The control board of a patrol robot lies in a bay that sees damp air and some dust, next to 36 V power parts, and needs a sealed cover. Measured from the board's centre on the mounting plate: the board is 140 x 90 mm, with its underside 6 mm up. The plate has M4 threads 55 mm along and 60 mm across from the centre, on both sides. A foam gasket under the cover is squeezed to 2 mm. Eighteen leads, 3 mm thick, come down from above in three bundles through 22 mm push-in seals, and need about 35 mm above the board to bend into their sockets. Other units leave 88 mm each way along the board and 68 mm across. Service staff take the cover off now and then. Yearly need: 200.

Leads from above and screws from above suit a plain box with a flange. It is injection moulded in PC-ABS of flame class V0, since power parts are close. All features lie along one direction of pull, so the mould has two halves and no slides, which keeps the tool small enough for 200 a year.

The box is 154 x 104 x 48 mm outside with 3 mm walls. At its foot that leaves 4 mm all round the board, and the roof's underside is 47 mm above the plate. The walls have 1° of draft, the upper edges are rounded by 5 mm and the root on the flange by 1 mm.

The flange is 168 x 132 mm, inside the room given. It is wider on the long sides, where the four screws stand outside the wall and so outside the sealed room.

Three 22 mm holes lie in a row in the roof, 30 mm apart, which leaves 8 mm of wall between them and puts each bundle over its own sockets.

The model, in CadQuery:

```python
"""Board hood. Its origin lies under the board's centre, on the flange's underside, 2 mm above the mounting plate; z points up."""

import math
import cadquery as cq

CLEAR = {2: 2.4, 2.5: 2.9, 3: 3.4, 4: 4.5, 5: 5.5, 6: 6.6, 8: 9, 12: 12.3, 16: 16.3, 22: 22.3}
BATTERY_PLUG_AT = (-42, 248)
HOOD, HOOD_T, HOOD_DRAFT, HOOD_FLANGE, HOOD_SCREWS, HOOD_SEALS_X = (154, 104, 48), 3, 1, (168, 132), (110, 120), [-30, 0, 30]  # the board's sealed hood
CABLE_SEALS = {  # x and y, the hole, and each lead's place in it and diameter
    "drive": ((-258, 4), 28, {"left": (-4, -5.5, 7), "right": (-4, 5.5, 7), "bus": (6, -4, 3), "stop": (6, 4, 4)}),
    "battery": ((-223, BATTERY_PLUG_AT[0]), 28, {"plus": (-3, -6.5, 6), "minus": (-3, 6.5, 6), "data": (5, 3, 3), "key": (5, -3, 3)}),
    "dock": ((271, 120), 20, {"minus": (-4, 2.5, 4), "edge": (0, -4, 3), "plus": (4, 2.5, 4)}),
    "nose": ((-330, 98), 28, {**{k: (8 * math.cos(math.radians(50 * k)), 8 * math.sin(math.radians(50 * k)), 3) for k in range(7)}, "resistor": (0, 0, 5)}),
    "board": ((0, 0), 22, {k: (5.5 * math.cos(math.radians(60 * k - 150)), 5.5 * math.sin(math.radians(60 * k - 150)), 3) for k in range(6)}),
    "wiper": ((-24, 0), 10, {"servo": (0, 0, 2)})}


def slab(length, width, corner, height, taper=0):
    outline = cq.Sketch().rect(length, width).vertices().fillet(corner).reset()
    return cq.Workplane("XY").placeSketch(outline).extrude(height, taper=taper)


def hood_skin(inset=0):
    """The hood without its flange; with an inset, the room inside."""
    length, width, height = HOOD
    return (
        slab(length - 2 * inset, width - 2 * inset, 8 - inset, height - inset, taper=HOOD_DRAFT)
        .faces(">Z").edges().fillet(5 - inset)
    )


def make_board_hood():
    length, width, height = HOOD
    foot = cq.selectors.BoxSelector(
        (-length / 2, -width / 2, HOOD_T - 0.1), (length / 2, width / 2, HOOD_T + 0.1)
    )
    return (
        slab(*HOOD_FLANGE, 8, HOOD_T)
        .union(hood_skin())
        .edges(foot).fillet(1)
        .cut(hood_skin(HOOD_T))
        .copyWorkplane(cq.Workplane("XY", origin=(0, 0, height)))
        .rarray(*HOOD_SCREWS, 2, 2).hole(CLEAR[4])
        .pushPoints([(x, 0) for x in HOOD_SEALS_X]).hole(CABLE_SEALS["board"][1])
    )


result = make_board_hood()
```
